- Joins a gearmotor to the end plate of a brush unit and centres it on the brush.
- Datum: shaft axis and the motor's mounting face; angles as seen in the motor's own frame.
- Motor: pilot 45 mm, 3 high; three M6 screws on a 70 mm circle at -90, 0 and 90°, reaching 12 mm past the face. It weighs 2 kg.
- End plate: 3 mm thick, its outer face 16 mm from the datum, with a 45.3 mm hole. Four M6 screws come from its far side on the same 70 mm circle, at 45, 135, 225 and 315°.
- Between them turns the brush's hub, 35 mm in diameter, up to 5 mm from the motor's face. Its M6 set screw, 11 mm from that face, must be reached from below, at -66°.
- Torque: 10 N m at peak.
- Spray gets in and must run out.
- 100 a year.

Everything here is round and must run true, so I turn the part from 6061 and drill it in a jig. The disc is 86 in diameter, which leaves 5 mm outside the M6 threads.

A 45.1 recess, 4 deep, takes the motor's pilot. On the other face a 45 mm spigot, 2.5 long, enters the plate without coming through. The 38 mm bore gives the hub 1.5 mm all round.

Both sets of screws share the 70 mm circle, with at least 45° between neighbours. All seven threads go right through the 16 mm, so one drilling pattern serves both sides. At 10 N m the four plate screws share 10 / 0.035 = 286 N.

One radial hole of 6.6 at -66° lets the set screw and its key in. As it points down, it also drains the bore. It passes between two threads with at least 6 mm of metal on each side.

The part in build123d (millimetres):

```python
"""Motor adapter. z runs from the gearbox to the end plate."""

import math
from build123d import *

MOTOR_SPIGOT = 45
MOTOR_PCD = 70
MOTOR_BOLTS = (-90, 0, 90)
BELL_D = 86
BELL_BORE = 45.1
BELL_BOLTS = (45, 135, 225, 315)
BRUSH_L = 1200
COLLAR_W = 16
BRUSH_TUBE_L = BRUSH_L + 2 * COLLAR_W
HUB_SCREW_AT = 29
END_Y = 640
HOUSING_SPIGOT = 2.5
ADAPTER_T, ADAPTER_BORE, BRUSH_MOTOR_LEAN = 16, 38, 24
ADAPTER_KEY_HOLE = 6.6  # from below: way in for the hub's set screw and its key, and a drain
LOW = (Align.CENTER, Align.CENTER, Align.MIN)
CUT = Mode.SUBTRACT


def sin(degrees):
    return math.sin(math.radians(degrees))


def cos(degrees):
    return math.cos(math.radians(degrees))


def circle_of(diameter, angles):
    return [(diameter / 2 * cos(a), diameter / 2 * sin(a)) for a in angles]


def outline(points, radius=0, plane=Plane.XY):
    with BuildSketch(plane) as sketch:
        Polygon(*points, align=None)
        if radius:
            fillet(sketch.vertices(), radius)
    return sketch.sketch


def half_section(*points):
    """Half section about z from (diameter, z) or (diameter, z, chamfer)."""
    corners, flat = [], [Vector(p[0] / 2, p[1]) for p in points]
    for k, (point, here) in enumerate(zip(points, flat)):
        if len(point) == 3:
            corners += [here + (other - here).normalized() * point[2] for other in (flat[k - 1], flat[(k + 1) % len(flat)])]
        else:
            corners.append(here)
    return outline(corners, plane=Plane.XZ)


def rod(d, start, end, points=((0, 0),), plane=Plane.XY, mode=Mode.ADD):
    with Locations(plane.offset(min(start, end))):
        with Locations(*points):
            Cylinder(d / 2, abs(end - start), align=LOW, mode=mode)


def bore(d, start, end, points=((0, 0),), plane=Plane.XY):
    rod(d, start, end, points, plane, CUT)


MOTOR_FROM_TUBE = END_Y + ADAPTER_T - BRUSH_TUBE_L / 2
KEY_HOLE_AXIS = Plane((0, 0, MOTOR_FROM_TUBE - HUB_SCREW_AT), z_dir=(sin(BRUSH_MOTOR_LEAN), -cos(BRUSH_MOTOR_LEAN), 0))

end = ADAPTER_T + HOUSING_SPIGOT
with BuildPart() as adapter:
    revolve(half_section(
        (BELL_BORE, 0, 0.5), (BELL_D, 0, 0.5), (BELL_D, ADAPTER_T, 0.5), (MOTOR_SPIGOT, ADAPTER_T), (MOTOR_SPIGOT, end, 0.5),
        (ADAPTER_BORE, end, 0.5), (ADAPTER_BORE, 4), (BELL_BORE, 4)))
    bore(6, 0, ADAPTER_T, circle_of(MOTOR_PCD, MOTOR_BOLTS + BELL_BOLTS))  # M6, for the motor and from the end plate
    bore(ADAPTER_KEY_HOLE, 0, BELL_D, plane=KEY_HOLE_AXIS)

result = adapter.part
```
